The front half of a cleaning robot needs a cover over its battery and electronics, to be taken off for service.

Datum: the floor under the robot's middle; x rearward, z up.

- Agreed outer form: nose at x -395, 607 mm wide at x 0, upright to z 925, then a chamfer to a flat top at z 985.
- Neighbours, with seams of 2 to 3 mm: lower covers up to z 218; rear body at x 0; side panels behind x -77 up to z 756, then slanting to x 0 at z 802; lid behind x -230, up to 594 mm wide.
- Openings on the nose, width × height: sensors 120 × 52 at z 316; fan 96 × 36 at z 475; camera plug 148 × 32 at z 841.
- A sensor head slides down a slot, 110 mm wide, from x -275 on top to z 818 on the nose.
- A 30 mm sensor each side: x -40, z 846.
- Knocks and splashes. 300 a year.

This is a cover about 760 mm high and 600 mm wide, and only 300 are needed a year. An injection tool of that size would never pay. Vacuum forming needs one plug, so the shell is formed from a single ABS sheet, to a wall of 4 mm; ABS takes knocks and can be bonded to fixing blocks.

The sheet is drawn nose first, about 395 mm deep. It stretches from some 0.46 m² to 1.2 m², with the waste side under the foot, so a 4 mm sheet would end up about 1.5 mm thick. A 10 mm sheet leaves 10 × 0.46 / 1.2 = 3.8 mm on average, with the sides thinner than the nose.

Seen from above, the sides widen all the way to the rear edge, so the shell slides off the plug without undercuts. The flat top lies along the draw and has no draft: the plug is tipped by 3 degrees to free it, and the waste side under the foot slopes by 6. Broad blends at shoulder and crown follow the agreed form.

Forming gives no holes or edges, so these are routed afterwards: the foot at z 221, the rear edge 1 mm ahead of the body's seam line, the notches for the side panels and the edge along the lid. The openings have 6 mm corners, which a router can cut and which don't start cracks. The opening for the sensor head runs over the shoulder as one slot.

CAD program (FreeCAD, mm):

```python
"""Front shell."""

import math
import FreeCAD as App
import Part
from FreeCAD import Vector

WIDEST = (28, 304)
NOSE_TURNS, TAIL_TURNS = (8, 21, 53, 8), (38, 36, 16)
SIDE_R = 1295
PLAN = (WIDEST, (SIDE_R, 430, 170), (400, 185))
PLAN_HIGH = (WIDEST, PLAN[1], (352, 180))
OVAL = ((32, 222), (600, 400, 150), (300, 190))
NOSE_X = -395
SKIN, SEAM, EDGE_R = 4, 2, 12
FLOOR_Z, SHOULDER_Z, TOP_Z = 220, 925, 985
SHELL_FOOT = FLOOR_Z + 1
PANEL_SEAM = [(-77, FLOOR_Z), (-77, 756), (0, 802)]
LID_FRONT, LID_CORNER, LID_INSET = -230, 243, 7
SIDE_SENSOR, SIDE_SENSOR_D = (-40, 846), 30
GRILLE_Z, GRILLE = 475, (112, 52)
LOW_WINDOW_Z = 316
LOW_WINDOW = (120, 52)
HEAD_WINDOW_Z, HEAD_WINDOW = 871, (110, 106)  # with MAST_HOLE, one slot that the sensor head slides down
MAST_HOLE_X, MAST_HOLE = -340.5, (131, HEAD_WINDOW[0])
PLUG_WINDOW = (148, 32)
HEAD_CAMERA_Z = 838
BODY_TOP = 920
X = Vector(1, 0, 0)
Z = Vector(0, 0, 1)
XY = App.Placement()
XZ = App.Placement(Vector(0, 0, 0), App.Rotation(Vector(1, 0, 0), 90))
YZ = App.Placement(Vector(0, 0, 0), App.Rotation(Vector(1, 1, 1), 120))


def sin(a):
    return math.sin(math.radians(a))


def cos(a):
    return math.cos(math.radians(a))


def rounded(points):
    """A face through corners (x, y) or (x, y, radius)."""
    corners, spans = [Vector(p[0], p[1], 0) for p in points], []
    for k, (p, c) in enumerate(zip(points, corners)):
        r = p[2] if len(p) > 2 else 0
        if not r:
            spans.append((c,))
            continue
        a = (corners[k - 1] - c).normalize()
        b = (corners[(k + 1) % len(corners)] - c).normalize()
        half = a.getAngle(b) / 2
        middle = (a + b).normalize()
        spans.append((c + a * (r / math.tan(half)), c + middle * (r / math.sin(half) - r), c + b * (r / math.tan(half))))
    edges = []
    for span, after in zip(spans, spans[1:] + spans[:1]):
        if len(span) == 3:
            edges.append(Part.Arc(*span).toShape())
        if (after[0] - span[-1]).Length > 1e-6:
            edges.append(Part.LineSegment(span[-1], after[0]).toShape())
    return Part.Face(Part.Wire(edges))


def oblong(w, h, r=0, x=0, y=0):
    return rounded([(x + i * w / 2, y + j * h / 2, r) for i, j in ((1, 1), (-1, 1), (-1, -1), (1, -1))])


def pad(face, z0, z1, plane=XY):
    """Extrudes a sketch on that plane from z0 to z1."""
    solid = face.translated(Vector(0, 0, z0)).extrude(Vector(0, 0, z1 - z0))
    return solid.transformed(plane.toMatrix())


def plan_arcs(plan):
    """Half a plan from nose to tail, as three points of each arc."""
    halves = []
    for way, radii, turns in ((-1, plan[1], NOSE_TURNS), (1, plan[2], TAIL_TURNS)):
        (x, y), a, arcs = plan[0], 0, []
        for r, turn in zip((*radii, None), turns):
            r = r or y / cos(a)
            cx, cy, b = x - way * r * sin(a), y - r * cos(a), a + turn
            arcs.append([Vector(cx + way * r * sin(t), cy + r * cos(t), 0) for t in (a, (a + b) / 2, b)])
            x, y, a = cx + way * r * sin(b), cy + r * cos(b), b
        halves.append(arcs)
    return [arc[::-1] for arc in halves[0][::-1]] + halves[1]


def rim(plan):
    """Points round a plan at even turns, with their outward normals."""
    half = []
    for arc, turn in zip(plan_arcs(plan), (*NOSE_TURNS[::-1], *TAIL_TURNS)):
        edge, count = Part.Arc(*arc).toShape(), max(round(turn / 7), 3)
        first, last = edge.FirstParameter, edge.LastParameter
        for k in range(count):
            u = first + (last - first) * k / count
            half.append((edge.valueAt(u), Z.cross(edge.tangentAt(u))))
    half.append((edge.valueAt(last), X))
    return [(Vector(p.x, -p.y, 0), Vector(n.x, -n.y, 0)) for p, n in half[:0:-1]] + half[:-1]


def blend(centre, n, a, b, radius):
    """Four points of an arc in the upright plane along n, between two angles from the vertical."""
    turns = [a + (b - a) * k / 3 for k in range(4)]
    return [centre + (n * sin(t) + Z * cos(t)) * radius for t in turns]


def hull(wall):
    """Upright wall, shoulder blend, broad chamfer, crown blend and oval top, lofted that far inside the outer form."""
    low, high, rows, steps = rim(PLAN_HIGH), rim(OVAL), [], [0.0]
    for (p, n), (q, _), (p2, _), (q2, _) in zip(low, high, low[1:] + low[:1], high[1:] + high[:1]):
        slope = math.degrees(math.atan2(TOP_Z - SHOULDER_Z, (p - q).dot(n)))
        half = math.radians(slope / 2)
        shoulder = p - n * EDGE_R + Z * (SHOULDER_Z - EDGE_R * math.tan(math.pi / 4 - half))
        crown = q - n * (EDGE_R * math.tan(half)) + Z * (TOP_Z - EDGE_R)
        rows.append([
            p - n * wall + Z * (FLOOR_Z / 2),
            *blend(shoulder, n, 90, slope, EDGE_R - wall),
            *blend(crown, n, slope, 0, EDGE_R - wall),
        ])
        steps.append(steps[-1] + (p2 - p).Length + (q2 - q).Length)
    wires = []
    for points in zip(*rows):
        curve = Part.BSplineCurve()
        curve.interpolate(Points=list(points), PeriodicFlag=True, Parameters=steps)
        wires.append(Part.Wire([curve.toShape()]))
    faces = [Part.Face(wires[0]), Part.Face(wires[-1])]
    for a, b in ((0, 2), (1, 5), (4, 6), (5, 9)):
        faces += Part.makeLoft(wires[a:b], False, False, False, 8).Faces
    skin = Part.Compound(faces)
    skin.sewShape()
    return Part.makeSolid(skin.Shells[0])


def lid_front(z0, z1, gap=0):
    """The lid from its front edge back to the widest point, grown by gap."""
    x, y = WIDEST[0], WIDEST[1] - LID_INSET
    r = ((x - LID_FRONT) ** 2 + (y - LID_CORNER) ** 2) / (2 * (y - LID_CORNER))
    turn = math.degrees(math.asin((x - LID_FRONT + gap) / (r + gap)))
    side = [Vector(x - (r + gap) * sin(a), y - r + (r + gap) * cos(a), 0) for a in (turn, turn / 2, 0)]
    other = [Vector(p.x, -p.y, 0) for p in side[::-1]]
    outline = Part.Wire([
        Part.Arc(*side).toShape(),
        Part.LineSegment(side[-1], other[0]).toShape(),
        Part.Arc(*other).toShape(),
        Part.LineSegment(other[-1], side[0]).toShape(),
    ])
    lid = pad(Part.Face(outline), z0, z1)
    corners = [e for e in lid.Edges if e.BoundBox.ZLength > 1 and e.CenterOfMass.x < LID_FRONT - gap + 0.01]
    return lid.makeFillet(6 + gap, corners)


def shifted(points, by):
    """An open line moved sideways, to its right."""
    pts = [Vector(x, y, 0) for x, y in points]
    ways = [(b - a).normalize() for a, b in zip(pts, pts[1:])]
    moved = [p + (a + b).cross(Z) * (by / (1 + a.dot(b))) for p, a, b in zip(pts, ways[:1] + ways, ways + ways[-1:])]
    return [(q.x, q.y) for q in moved]


def panel_notch():
    """What the front shell leaves open for a side panel, seen from the side."""
    foot, knee, top = shifted(PANEL_SEAM, -SEAM / 2)
    return rounded([(foot[0], FLOOR_Z - 10), (*knee, 8), (2 * top[0] - knee[0], 2 * top[1] - knee[1]), (100, FLOOR_Z - 10)])


SHELL_WINDOWS = [oblong(w, h, 6, 0, z) for z, (w, h) in (
    (LOW_WINDOW_Z, LOW_WINDOW),
    (GRILLE_Z, (GRILLE[0] - 16, GRILLE[1] - 16)),
    (HEAD_WINDOW_Z, HEAD_WINDOW),
    (HEAD_CAMERA_Z + 3, PLUG_WINDOW),
)]

body = Part.makeBox(450 - SEAM / 2, 700, 1100 - SHELL_FOOT, Vector(-450, -350, SHELL_FOOT))
body = body.cut(lid_front(BODY_TOP - 8, 1100, SEAM))
body = body.cut(pad(oblong(*MAST_HOLE, 6, MAST_HOLE_X), BODY_TOP - 8, 1100))
body = body.cut(pad(panel_notch(), -350, 350, XZ))
for window in SHELL_WINDOWS:
    body = body.cut(pad(window, -460, NOSE_X + 15, YZ))
body = body.cut(Part.makeCylinder(SIDE_SENSOR_D / 2, 700, Vector(SIDE_SENSOR[0], -350, SIDE_SENSOR[1]), Vector(0, 1, 0)))
body = body.removeSplitter()

result = body.common(hull(0)).cut(hull(SKIN))
Part.show(result)
```
